Driven rollers in a paper crumpler need a gripping cover. It sits on a knurled aluminium or steel core, 28 mm across and 55 mm long. In the hardest-working places it runs against a roller 50 mm across, whose axis is 53 mm away, and the two should be set 2 mm into each other. Only a band of about 20 mm at one end may grip the kraft sheet. Over the rest of the length, paper needs at least 5 mm of free room to the other roller. Nip forces reach 120 N, and the surface runs at up to 1.05 m/s in dry, dusty air. Six are wanted for the year's single machine.

The running diameter follows from the nip: 2 × (53 + 2 - 25) = 60 mm. The gripping band is 21 mm wide at one end. Behind it the cover drops to 45 mm, which leaves 53 - 22.5 - 25 = 5.5 mm for loose paper.

Polyurethane rubber of about 70 Shore A grips kraft and stands up to its abrasion. Under the band it is 16 mm thick, so it can take its share of the 2 mm squeeze without being crushed. The thinner part still covers the whole core, so the bond is 55 mm long instead of 21.

It is moulded directly on the core, which centres it and bonds it to the knurl. All six share one shape and so one simple mould. Small 0.4 mm chamfers break the outer edges.

CAD program (CadQuery, mm):

```python
"""Stepped tread."""

import cadquery as cq

LEAD_IN = 0.4
TYRE_D, TYRE_W, BODY_D, ROLLER_L = 60, 21, 45, 55
CORE_D = 28

d, width = TYRE_D, TYRE_W  # the running face: across, wide

# half section (radius, z)
profile = [
    (CORE_D / 2, 0),
    (d / 2 - LEAD_IN, 0),
    (d / 2, LEAD_IN),
    (d / 2, width - LEAD_IN),
    (d / 2 - LEAD_IN, width),
    (BODY_D / 2, width),
    (BODY_D / 2, ROLLER_L - LEAD_IN),
    (BODY_D / 2 - LEAD_IN, ROLLER_L),
    (CORE_D / 2, ROLLER_L),
]

result = cq.Workplane("XZ").polyline(profile).close().revolve(360, (0, 0, 0), (0, 1, 0))
```
